- Passes an actuator rod's push and pull to the lever of a waterjet's reversing bucket.
- Datum: transom's outer face (aft negative) and the jet's axis.
- Lever pin: 80 from a pivot at x -190 on the axis, swinging 35 degrees either side of upright.
- Rod pin: slides fore and aft, 72 above the axis. It may come no nearer the transom than x -48. The link may slant 6 degrees at most.
- Both pins are 8 mm stainless shoulders, 10 long. The two seats face each other 11 apart, with a 1 mm washer on each.
- Load 1,500 N either way, 2,500 N when the actuator's brake holds.
- Splashed with salt water, never greased. 20 a year.

Length first. The lever pin's height runs from 65.5 to 80, so it is up to 8 mm off the rod's line, and 6 degrees of slant needs at least 77 mm. With the bucket raised, the rod's limit allows about 96. I choose 90, which slants 5 degrees.

Acetal runs dry on stainless pins and doesn't corrode, so the eyes need no bushes. The seats leave room for 8 mm of thickness. At 2,500 N each eye bears 2,500 / (8 × 8) = 39 MPa, and the section beside it, (24 - 8.2) × 8 mm, carries 20 MPa.

Buckling governs the width. A strip 24 × 8 on 90 mm centres buckles at about 3,500 N, 1.4 times the brake's load.

It is a flat bar with round ends, laser-cut from sheet. The 8.2 mm eyes are drilled in a jig, because they are bearings.

CAD program (CadQuery, mm):

```python
"""Reverse link. Its origin is the lever pin's eye, on the face toward the lever; x runs to the rod pin's eye, z through the thickness."""

import cadquery as cq

LINK = 8
LINK_WIDTH = 24
LINK_EYE = 8.2
REVERSE_LINK = 90

length = REVERSE_LINK

bar = (
    cq.Workplane("XY")
    .center(length / 2, 0)
    .slot2D(length + LINK_WIDTH, LINK_WIDTH)
    .extrude(LINK)
    .pushPoints([(-length / 2, 0), (length / 2, 0)])
    .circle(LINK_EYE / 2)
    .cutThruAll()
)

result = bar
```
